A warehouse robot presses each drive wheel to the floor with a coil spring round an upright M10 guide bolt. This part holds the top of that bolt to the chassis.

Datum: the bolt's axis, at the seat of its head; z up, y to the rear.

- The bolt hangs down from z = 0. Spring cap and nuts on it are up to 32 mm across.
- Chassis: a 25 mm square steel cross rail, front face at y 27.5, from z −108 to −83.
- The tyre's inner face is 27 mm outboard of the axis.
- The wheel arm's tail moves below, as far back as y 20.
- Load: 245 N upward at full spring travel; 450 N if the casters lift and the arm sits on its stop.
- 100 a year, for dry indoor use.

The load sits 27.5 mm in front of the rail and well above it, which suggests a simple angle: 5 mm S235, laser-cut, bent once and welded to the rail's front face. The foot overlaps the rail by 20 mm.

At 450 N, the lever from the bolt to the middle of the upright is 25 mm, so 11.3 N m. On a 46 x 5 mm section that is 59 MPa, a quarter of the yield stress.

The width of 46 mm leaves 4 mm to the tyre. The upright's inner face is 22.5 mm behind the axis, 6.5 mm clear of the spring cap and at least 2.5 behind the arm's tail. The top leg has one 11 mm hole for the bolt and reaches 18 mm ahead of it. The part is symmetrical, so left and right are the same.

The model, in build123d:

```python
"""Spring bracket."""

from build123d import *

CLEAR = {3: 3.4, 4: 4.5, 5: 5.5, 6: 6.6, 8: 9, 10: 11}  # clearance holes, ISO 273 medium
TUBE = 25
CHASSIS_Z = 100
MID_RAIL_Y = 110
SPRING_Y = 70
SEAT_L = 36
SPRING_BRACKET_T, SPRING_BRACKET_W, SPRING_BRACKET_Z = 5, 46, 183


def strip(points, t, r):
    """The section of a bent sheet: its outer face runs through the points, the metal lies to the left, and r is the inner radius."""
    points = [Vector(*p) for p in points]
    ways = [(b - a).normalized() for a, b in zip(points, points[1:])]
    lefts = [Vector(-w.Y, w.X) for w in ways]
    inner = [p + (a + b) * (t / (1 + a.dot(b))) for p, a, b in zip(points, lefts[:1] + lefts, lefts + lefts[-1:])]
    turns_left = [a.cross(b).Z > 0 for a, b in zip(ways, ways[1:])]
    with BuildSketch() as section:
        with BuildLine():
            Polyline(*points, *inner[::-1], close=True)
        make_face()
        for p, q, left in zip(points[1:], inner[1:], turns_left):
            for corner, radius in ((p, r + t * left), (q, r + t * (not left))):
                fillet(section.vertices().sort_by_distance(corner)[0], radius)
    return section.sketch


back = MID_RAIL_Y - TUBE / 2 - SPRING_Y
with BuildPart() as part:
    section = strip([(back, CHASSIS_Z - TUBE + 5 - SPRING_BRACKET_Z), (back, 0), (-SEAT_L / 2, 0)], SPRING_BRACKET_T, SPRING_BRACKET_T)
    extrude(Plane.YZ * section, SPRING_BRACKET_W / 2, both=True)
    Hole(CLEAR[10] / 2, SPRING_BRACKET_T)

result = part.part
```
